Between the two side plates of a robot's gripper, 24 mm apart, this part holds a small gearmotor and takes the push of the worm that it turns: up to 1,000 N towards the motor, if the jaws jam while opening. The motor's face has a pilot of 10 mm diameter and 2 mm length, a 6 mm shaft and two M2.5 threads 8.5 mm to either side; the worm's end turns 9.1 mm in front of that face, on a bronze washer 19 mm across and 1 mm thick. The side plates have 4.5 mm holes 4 mm in front of the motor's face, 20 mm to either side of the shaft; 20 a year, outdoors.

Motor, washer and plates all meet here at right angles, so a plain milled bar of 6061 serves: 50 mm wide, 24 high and 8 thick, which leaves the worm 0.1 mm of end play.

The push bends it between its screws. 1,000 N over a 40 mm span is 10,000 N mm; at the middle, where the bore leaves 14 mm of height, that gives 67 MPa. Aluminium bears it easily.

The bore is 10 mm right through, so it centres the motor's pilot and clears the shaft. The two M2.5 screws go in from the worm's side. Their heads would lie under the washer, so they are counterbored 4 mm deep and end 1.5 mm below its face.

An M4 thread runs through the full height at each side. Screws from both plates use it, and the push leaves through four of them, 250 N each.

The model, in build123d:

```python
"""Grip motor block. x runs along the shaft's axis from motor to worm, with the motor's face at x = 66; the side plates lie at z = -12 and z = 12."""

from build123d import *

PITCH = {2.5: 0.45, 3: 0.5, 4: 0.7, 5: 0.8, 6: 1, 12: 1.75, 25: 1.5}  # ISO 261, coarse; EN 60423
CLEAR = {2.5: 2.9, 3: 3.4, 4: 4.5, 5: 5.5, 6: 6.6}  # ISO 273, medium
COUNTERBORE = {2.5: 5.2, 3: 6.5, 4: 8, 5: 9.5, 6: 11}
LEAD_IN = 0.5
PALM_HALF = 12
MOTOR_BLOCK_X = (66, 74)
BLOCK_SCREWS = [(70, -20), (70, 20)]
GRIP_MOTOR_SCREWS = (-8.5, 8.5)
X = Vector(1, 0, 0)
Z = Vector(0, 0, 1)
CUT = Mode.SUBTRACT


def at(point, out):
    """A place on a face, with its z pointing out of the metal."""
    return Plane(origin=point, z_dir=out).location


def on(points, z, out=Z):
    return [at((x, y, z), out) for x, y in points]


def block(xs, ys, zs, r=0, axis=Axis.Z, mode=Mode.ADD):
    """A box between limits, with the edges along one axis rounded."""
    box = Solid.make_box(*(abs(b - a) for a, b in (xs, ys, zs)), Plane((min(xs), min(ys), min(zs))))
    add(box.fillet(r, box.edges().filter_by(axis)) if r else box, mode=mode)


def span(size, middle=0):
    return middle - size / 2, middle + size / 2


def drill(places, d, depth):
    with Locations(*places):
        Cylinder(d / 2, depth, align=(Align.CENTER, Align.CENTER, Align.MAX), mode=CUT)


def tap(places, d, depth, blind=True):
    drill(places, d, depth)
    if blind:
        drill(places, d - PITCH[d], depth + 2 * PITCH[d])


def counterbore(places, d, depth, sunk):
    drill(places, CLEAR[d], depth)
    drill(places, COUNTERBORE[d], sunk)


def seat(place, d, depth):
    """A bore with a lead-in."""
    drill([place], d, depth)
    with Locations(place):
        Cone(d / 2, d / 2 + LEAD_IN, LEAD_IN, align=(Align.CENTER, Align.CENTER, Align.MAX), mode=CUT)


with BuildPart() as part:
    block(MOTOR_BLOCK_X, span(50), span(2 * PALM_HALF))
    seat(at((MOTOR_BLOCK_X[0], 0, 0), -X), 10, 8)
    counterbore([at((MOTOR_BLOCK_X[1], y, 0), X) for y in GRIP_MOTOR_SCREWS], 2.5, 8, 4)
    tap(on(BLOCK_SCREWS, PALM_HALF), 4, 2 * PALM_HALF, blind=False)

result = part.part
```
